This is one side wall of the sheet-metal hood over a bag conveyor's infeed, where a heavy levelling drum runs. Heights are from the top edge of the conveyor's side plate, lengths from the hood's front. The wall fastens to the plate's outer face by M5 threads 37 mm below the edge, at 50, 430 and 840 mm. A roof rests 463 mm above the edge, and end panels close the front and the back, at 860. All three take M5 screws 20 mm inside the plate's face: the roof at 50 mm and every 152 mm, six in all; each end panel at 300, 370 and 437 mm up. A belt-tensioning axle bolt with a 16 mm washer, centred 25 mm below the edge at 790 mm, moves 30 mm lengthwise and must stay reachable. 200 a year.

The wall has to carry three neighbours by their edges, so it is a shallow tray: 2 mm DC01 with 40 mm flanges turned inward at the top and both ends. The flanges also stiffen a sheet some 850 mm long.

Twelve 6.4 mm holes in them take pressed-in M5 nuts, because 2 mm of sheet is too thin for a thread. The wall laps the conveyor's side plate by 50 mm, with three 5.5 mm screw holes. The end flanges start 8 mm above that plate's edge, so they pass over it, and stop short of the top flange, so the blank folds freely at its corners. A 54 x 24 mm slot clears the axle's washer by 4 mm all round over its full 30 mm, and the belt can be tightened with the hood on. Laser cutting and folding suit 200 a year.

CAD program (build123d, mm):

```python
"""Near hood side. z = 0 is the floor and x = 0 the conveyor's middle line; the side plate's top edge is at z = 585, its outer face at x = -420, and the hood's front at y = 830."""

import math
from build123d import *

SIDE_X = 420
SIDE_TOP = 585
ROLLER_Z = 560
TAIL_Y = 1620
TAKE_UP = 30
HOOD_T = 2
HOOD_Y = (830, 1690)
HOOD_Z = 535
HOOD_TOP = 1050
HOOD_FLANGE = 40
HOOD_SCREW_X, HOOD_FOOT_YS, ROOF_SCREW_YS, FASCIA_SCREW_ZS = 400, (880, 1260, 1670), [880 + 152 * k for k in range(6)], (885, 955, 1022)
CLEAR = {4: 4.5, 5: 5.5, 6: 6.6, 8: 9, 10: 11, 12: 13.5, 16: 17.5, 20: 22}
CLINCH_HOLE = 6.4
X, Y, Z = Vector(1, 0, 0), Vector(0, 1, 0), Vector(0, 0, 1)
CUT = Mode.SUBTRACT


def at(x=0, y=0, z=0, up=Z, along=None):
    """A place whose z points up and whose x points along."""
    return Location(Plane((x, y, z), x_dir=along or (Y if abs(up.X) > 0.9 else X), z_dir=up))


def outline(corners):
    """A face through corners (x, y) or (x, y, radius)."""
    points, ends, edges = [Vector(*c[:2]) for c in corners], [], []
    for k, (p, corner) in enumerate(zip(points, corners)):
        a, b = (points[k - 1] - p).normalized(), (points[(k + 1) % len(points)] - p).normalized()
        r, half = corner[2] if len(corner) > 2 else 0, math.radians(a.get_angle(b)) / 2
        ends.append((p + a * r / math.tan(half), p + b * r / math.tan(half)))
        if r:
            edges.append(Edge.make_three_point_arc(ends[-1][0], p + (a + b).normalized() * (r / math.sin(half) - r), ends[-1][1]))
    edges += [Edge.make_line(p[1], q[0]) for p, q in zip(ends, ends[1:] + ends[:1]) if (p[1] - q[0]).length > 1e-6]
    face = Face(Wire.combine(edges)[0])
    return face if face.normal_at().Z > 0 else -face


def strip(points, t, r=None):
    """The section of a folded sheet that lies to the left of the points, with inside radius r."""
    r, near = r or t, [Vector(*p) for p in points]
    left = [Z.cross(b - a).normalized() for a, b in zip(near, near[1:])]
    far = [near[0] + left[0] * t, *[p + (a + b) * t / (1 + a.dot(b)) for p, a, b in zip(near[1:], left, left[1:])], near[-1] + left[-1] * t]
    radii = [(0, 0), *[(r + t, r) if a.cross(b).Z > 0 else (r, r + t) for a, b in zip(left, left[1:])], (0, 0)]
    return outline([(p.X, p.Y, q[0]) for p, q in zip(near, radii)] + [(p.X, p.Y, q[1]) for p, q in zip(far, radii)][::-1])


def bores(places, d, depth):
    """Holes that start at the places and run against their z."""
    with Locations(*places):
        Cylinder(d / 2, depth, align=(Align.CENTER, Align.CENTER, Align.MAX), mode=CUT)


def block(x0, x1, y0, y1, z0, z1, mode=Mode.ADD):
    with Locations((min(x0, x1), min(y0, y1), min(z0, z1))):
        Box(abs(x1 - x0), abs(y1 - y0), abs(z1 - z0), align=Align.MIN, mode=mode)


def slot(length, w, x=0, y=0, angle=0):
    with BuildSketch(mode=Mode.PRIVATE) as sketch:
        with Locations((x, y)):
            SlotOverall(length, w, rotation=angle)
    return sketch.face()


def hood_nuts(side):
    """Places on the outer faces of a hood side's flanges."""
    x = side * HOOD_SCREW_X
    return [at(x, y, HOOD_TOP - HOOD_T) for y in ROOF_SCREW_YS] + [at(x, y, z, way) for y, way in zip(HOOD_Y, (-Y, Y)) for z in FASCIA_SCREW_ZS]


side = -1

t, x, top, (y0, y1) = HOOD_T, SIDE_X + HOOD_T, HOOD_TOP - HOOD_T, HOOD_Y
fold = lambda points: strip([(side * a, b) for a, b in points][::side], t)
with BuildPart() as panel:
    block(side * SIDE_X, side * x, y0 + 2 * t, y1 - 2 * t, HOOD_Z, top - 2 * t)
    extrude(Pos(0, 0, SIDE_TOP + 8) * fold([(x - HOOD_FLANGE, y0), (x, y0), (x, y1), (x - HOOD_FLANGE, y1)]), top - 4 * t - SIDE_TOP - 8)
    extrude(at(0, y0 + 2 * t, 0, -Y) * fold([(x, top - 10), (x, top), (x - HOOD_FLANGE, top)]), y1 - y0 - 4 * t, dir=Y)
    bores([at(side * x, y, HOOD_Z + 13, X * side) for y in HOOD_FOOT_YS], CLEAR[5], t)
    extrude(at(side * x, 0, 0, X) * slot(TAKE_UP + 24, 24, TAIL_Y, ROLLER_Z), t, dir=X * -side, mode=CUT)
    bores(hood_nuts(side), CLINCH_HOLE, t)

result = panel.part
```
